Eight brackets per robot, 1,600 a year, join the deck of a benchtop machine to its corner posts, two at each post. The deck's underside rests on the bracket and meets the post's upright face at a right angle; measured from the line where they meet, both have M4 threads 15 and 32 mm away, all in one plane, and a cover's wall runs parallel to that plane 9.1 mm to one side. When the machine rocks on two feet each bracket carries 85 N, and fitters drive the deck screws first and then the post screws, with hand tools.

Two flat faces at a right angle are just what angle section offers, so I saw 14 mm slices from 40 × 40 × 5 mm 6063-T6 angle, drill them and tumble off the burrs. No bending or milling of the form is needed.

Half the width is 7 mm, which leaves 2.1 mm to the cover's wall. Each leg has two 4.5 mm clearance holes, 15 and 32 mm from the outer corner. The heads of the deck screws end 9 mm from the deck, so a key on the nearer post screw still has 6 mm between its axis and those heads.

The worst case is the whole 85 N hanging on the outer deck screw. The weakest section is the post leg at its first hole, 9.5 mm wide and 5 mm thick, with a modulus of 39.6 mm³. The stress is 85 × 32 / 39.6 = 69 MPa, and this alloy yields at about 170 MPa.

CAD program (FreeCAD, mm):

```python
"""Corner angle."""

import FreeCAD as App
import Part
from FreeCAD import Vector

UP = Vector(0, 0, 1)
BACK = Vector(0, 1, 0)
CLEAR = {2.5: 2.9, 3: 3.4, 4: 4.5, 8: 9}
ANGLE, ANGLE_T, ANGLE_W, ANGLE_HOLES = 40, 5, 14, (15, 32)

corner = Vector(-ANGLE_W / 2, 0, 0)
part = Part.makeBox(ANGLE_W, ANGLE, ANGLE_T, corner)
part = part.fuse(Part.makeBox(ANGLE_W, ANGLE_T, ANGLE, corner)).removeSplitter()

for d in ANGLE_HOLES:
    part = part.cut(Part.makeCylinder(CLEAR[4] / 2, ANGLE_T, Vector(0, d, 0), UP))
    part = part.cut(Part.makeCylinder(CLEAR[4] / 2, ANGLE_T, Vector(0, 0, d), BACK))

result = part
Part.show(result)
```
